A toy insect needs bulging compound eyes that glow red all over, without showing the lamp as a bright point. Each eye sits in an oval pocket, 29.7 mm wide and 39.5 mm high at its floor, whose walls open outward by 0.6°. The floor is a ledge round a 26 × 35.8 mm opening; measured from it, the pocket's edge stands 3.7 mm high at the long ends and 6.2 mm at the sides. A red 3 mm lamp shines from behind, its tip 8 mm below the ledge and 9 mm off the axis, and a black pupil, 11.5 mm across, is glued on the outer tip by a central 2.96 mm peg that reaches 2.5 mm below the tip. The toy weighs 270 g and may fall on its eye from 0.9 m. We need 200,000 a year.

The eye must pass light but scatter it, so I mould it in a milky, light-diffusing ABS: clear ABS with 2% by weight of silicone beads, 2 µm across, and at least 99% haze at 1 mm, the thinnest wall. The surface only draws the facets. Fourteen upright and twenty level grooves, 0.5 mm wide at their foot and up to 0.7 mm near the tip, cross the dome at a pitch of 1.9 mm. They are 0.25 and 0.2 mm deep at the tip and up to 0.6 mm on the steep flanks, and their sides open toward the mould's pull. They start 4.6 mm above the foot, so at the sides the pocket's edge hides their ends.

Plain clear ABS wouldn't hide the lamp. The grooves' floors and the squares between them are smooth, and the squares alone would leave about half of the dome as clear window, so the lamp would show as a bright point. Haze alone doesn't prove a grade: the lamp's face is about 200 times as bright as the glow it casts on the dome's tip, 22 mm away, so even 1% of the light going straight through would show as a point. The beads fill 1.6% of the plastic, and each scatters about 1.2 times the light that meets its face, so light goes on average 2 × 0.002 / (3 × 1.2 × 0.016) = 0.07 mm before it is scattered. Through 1 mm, about a millionth goes straight; 200 times that is 0.02% of the glow, far too little to see. Clumped beads would let more through, so a 1 mm plate of the grade must still hide the lit lamp at 22 mm before the lens is made; if it doesn't, the grade needs more diffuser.

The body is a half ellipsoid, 11 mm high, on a 3.1 mm skirt. The dome gives the bulge and takes a fall better than a flat window. The wall is 1.5 to 1.6 mm between the grooves and about 1 mm under the outer ones, which still fills over so short a way; its 1.6 mm foot rests on the ledge.

The skirt flares to 29.4 × 39.2 mm at its foot. That leaves 0.13 to 0.16 mm a side in the pocket, enough for glue while the lens stays centred. A 3 mm hole through the tip takes the pupil's peg.

The part in CadQuery (millimetres):

```python
"""Eye lens, moulded in milky, light-diffusing ABS. z points outward along the eye's axis, and the pocket's ledge is at z = 28.4; x is the eye's width, y its height."""

import math
import cadquery as cq

FINE_DRAFT = 0.6
EYE_B = 21.5
LENS_A, LENS_B, LENS_H, LENS_WALL = 14.6, 19.5, 11, 1.6
LENS_SEAT = 28.4
LENS_BASE = 31.5
GRID_PITCH, GRID_W, GRID_H, GRID_Z = 1.9, 0.5, (0.25, 0.2), 33  # the grid that draws the lens's facets: upright and level grooves that start at z = GRID_Z
PEG = 3


def tan(degrees):
    return math.tan(math.radians(degrees))


def polar(r, degrees):
    return r * math.cos(math.radians(degrees)), r * math.sin(math.radians(degrees))


def egg(a, b, h, z, skirt):
    """The upper half of an ellipsoid on the plane z, on a skirt that flares by about 2 degrees."""
    lean = 2 * FINE_DRAFT
    c, s = polar(1, lean)
    unit = (
        cq.Workplane("XZ")
        .moveTo(c, s)
        .threePointArc((0.6, 0.8), (0, 1))
        .lineTo(0, -skirt / h)
        .lineTo(c + (s + skirt / h) * tan(lean), -skirt / h)
        .close()
        .revolve(360, (0, 0), (0, 1))
        .rotate((0, 0, 0), (0, 0, 1), 7)
    )
    stretch = cq.Matrix([[a, 0, 0, 0], [0, b, 0, 0], [0, 0, h, z]])
    return cq.Workplane(obj=unit.val().transformGeometry(stretch))


def lens_body(inset=0):
    return egg(LENS_A - inset, LENS_B - inset, LENS_H - inset, LENS_BASE, LENS_BASE - LENS_SEAT + inset)


def grid_grooves(across, along, depth):
    """Grooves along y over the lens, which has these half axes."""
    count, grooves = round(0.93 * across / GRID_PITCH), cq.Workplane()
    top = LENS_BASE + LENS_H + 1
    w0 = GRID_W / 2
    w1 = w0 + (top - GRID_Z) * tan(FINE_DRAFT)
    for x in ((k + 0.5) * GRID_PITCH for k in range(-count, count)):
        less = math.sqrt(1 - ((abs(x) + GRID_W / 2) / across) ** 2)
        left = (
            cq.Workplane("YZ", origin=(x - GRID_W, 0, LENS_BASE))
            .ellipse(along * less - depth, LENS_H * less - depth)
            .extrude(2 * GRID_W)
        )
        groove = (
            cq.Workplane("XZ")
            .polyline([(x - w0, GRID_Z), (x + w0, GRID_Z), (x + w1, top), (x - w1, top)])
            .close()
            .extrude(EYE_B, both=True)
            .cut(left)
        )
        grooves.add(groove)
    return grooves


lens = (
    lens_body()
    .cut(lens_body(LENS_WALL))
    .cut(cq.Workplane("XY", origin=(0, 0, LENS_BASE)).circle(PEG / 2).extrude(LENS_BASE))
    .cut(grid_grooves(LENS_A, LENS_B, GRID_H[0]))
    .cut(grid_grooves(LENS_B, LENS_A, GRID_H[1]).rotate((0, 0, 0), (0, 0, 1), 90))
)

result = lens
```
